A lantern door turns on two small hinges, each with three curled steel knuckles of 2.3 mm bore and 3.9 mm outside diameter. Counting down from the hinge's top end, the door's upper knuckle fills 0 to 4.7 mm, the post's 5 to 14 mm, and the door's lower one 14.3 to 19 mm. We need the part that joins them. It goes in from above on the bench, must stay in for good, and must turn with the door while the post's knuckle runs free on it. The hinge is later welded on and powder coated at 190 C. Each hinge carries up to 1.3 N down and 0.8 N sideways. 100,000 a year.

It should hold itself, so that nothing has to be peened on the bench. A knurl 2.4 mm across bites into the 2.3 mm bore of the upper knuckle. It is 3.5 mm long and ends 1.2 mm above that knuckle's lower end, so it never touches the post's knuckle.

Below it the shank is 2 mm, which leaves 0.3 mm of play for turning and for some coat. It is 19 mm long and ends level with the lowest knuckle. A 0.4 mm chamfer finds the three bores on the way in.

The head is 3.2 mm across and 0.6 mm high: too big to enter the bore, and smaller than the knuckle, so it does not stick out at the side. Its top edge is rounded by 0.3 mm. The pin is cold headed from C10C steel, the knurl is rolled, and it is painted black.

The part in OpenSCAD (millimetres):

```openscad
// Hinge pin. Headed, knurled under the head and pointed.
//
// The origin is on the pin's axis at the middle of the hinge, z up: the hinge's top end, under the head, is at z = 9.5.

$fn = 96;

HINGE_LENGTH = 19;
PIN_D = 2;
PIN_HEAD_D = 3.2;
PIN_HEAD_H = 0.6;
PIN_HEAD_R = 0.3;
PIN_KNURL_D = 2.4; // bites into the top knuckle
PIN_KNURL = 3.5;
PIN_POINT = 0.4;

top = HINGE_LENGTH / 2;

rotate_extrude()
    polygon(concat(
        [
            // shank
            [0, -top],
            [PIN_D / 2 - PIN_POINT, -top],
            [PIN_D / 2, -top + PIN_POINT],
            [PIN_D / 2, top - PIN_KNURL],
            // knurl
            [PIN_KNURL_D / 2, top - PIN_KNURL],
            [PIN_KNURL_D / 2, top],
            // head
            [PIN_HEAD_D / 2, top]
        ],
        [
            for (i = [0 : $fn / 4])
                let (a = i * 360 / $fn)
                [
                    PIN_HEAD_D / 2 - PIN_HEAD_R + PIN_HEAD_R * cos(a),
                    top + PIN_HEAD_H - PIN_HEAD_R + PIN_HEAD_R * sin(a)
                ]
        ],
        [[0, top + PIN_HEAD_H]]
    ));
```
